- Purpose: keep slurry from rising out of a valve body along its sliding gate, and hold grease against the gate.
- Pocket, measured from its mouth: 202 × 24 mm, 28 mm deep, with 9 mm radii at the two lower corners of its wide side. A flat plate closes the mouth.
- Two identical pieces lie face to face in the pocket, the upper one turned over.
- The gate passes through the middle: 186 × 8 mm, thickness within 0.2 mm, edges broken 0.5 mm. It can shift 0.5 mm either way in both directions, or 0.6 mm across its faces if it is 0.2 mm thin, and travels 195 mm.
- Grease arrives through 6 mm holes in both wide walls, 52 mm either side of centre and 16 mm below the mouth.
- Slurry in water, up to 10 bar while the gate moves, 60 °C.
- Yearly need: 1,200 pieces.

The lip has to follow a gate that wanders 0.5 mm, or 0.6 mm across its faces if it is 0.2 mm thin; the far face then lies 0.7 mm back. Its opening is therefore 0.7 mm smaller than the gate on every side. That alone only just touches a thin gate's far face; the pocket, which presses the ring's long walls inward, adds the squeeze that keeps contact along each side; only at the corners can a gate shifted both ways lose it. The lip is 5 mm thick at its root and 1 mm at its land.

Elsewhere the opening stands back 2.5 mm from the gate's faces and 1 mm from its edges. With two pieces stacked, this makes a grease groove between the lips, all round the gate. Notches 3 mm wide in the mating face meet the grease holes.

Each piece is 14.2 mm high, so the closing plate squeezes the pair by 0.4 mm. It is also 0.4 mm oversize on each side, to seal against the pocket's walls.

EPDM suits water and silicone grease. The ring is compression moulded, and a single lip lets it come off the core. Since both pieces are alike, the upper one's rounded corners leave small gaps under the plate.

The model, in CadQuery:

```python
"""Secondary seal. Two of these rings lie face to face. Their lips wipe the gate, and the grease holes fill the groove between the lips all round it.

Drawn as the lower ring: z counts up from its underside, which lies on the pocket's floor, not down from the pocket's mouth.
"""

import cadquery as cq

NIPPLE_X = 52
POCKET_W, POCKET_T, POCKET_H, POCKET_R = 202, 12, 28, 9  # seal pocket
GATE_W = 186
GATE_T = 8
SEAL_SQUEEZE, SEAL_GRIP, SEAL_PRESS = 0.7, 0.4, 0.2  # on the gate, in the pocket and under the closing plate
WIPER_Z, WIPER_LAND, WIPER_ROOT = 5, 1, 5
GREASE_SIDE, GREASE_END, GREASE_HOLE = 2.5, 1, 3
SEAL_H = POCKET_H / 2 + SEAL_PRESS


def seal_opening():
    """The gate's way through one ring, narrow at the lip."""
    groove, lip = (GATE_W + 2 * GREASE_END, GATE_T + 2 * GREASE_SIDE), (GATE_W - 2 * SEAL_SQUEEZE, GATE_T - 2 * SEAL_SQUEEZE)
    levels = (0, *(WIPER_Z + width / 2 for width in (-WIPER_ROOT, -WIPER_LAND, WIPER_LAND, WIPER_ROOT)), SEAL_H)
    sections = [
        cq.Workplane("XY", origin=(0, 0, z)).rect(*size).val()
        for z, size in zip(levels, (groove, groove, lip, lip, groove, groove))
    ]
    return cq.Workplane(obj=cq.Solid.makeLoft(sections, True))


# two rings, as one with both lips would lock on its core
seal = (
    cq.Workplane("XZ")
    .box(POCKET_W + 2 * SEAL_GRIP, SEAL_H, 2 * (POCKET_T + SEAL_GRIP), centered=(True, False, True))
    .faces("<Z")
    .edges("|Y")
    .fillet(POCKET_R)
    .pushPoints([(-NIPPLE_X, SEAL_H), (NIPPLE_X, SEAL_H)])
    .slot2D(2 * GREASE_HOLE, GREASE_HOLE, 90)
    .cutThruAll()
    .cut(seal_opening())
)

result = seal
```
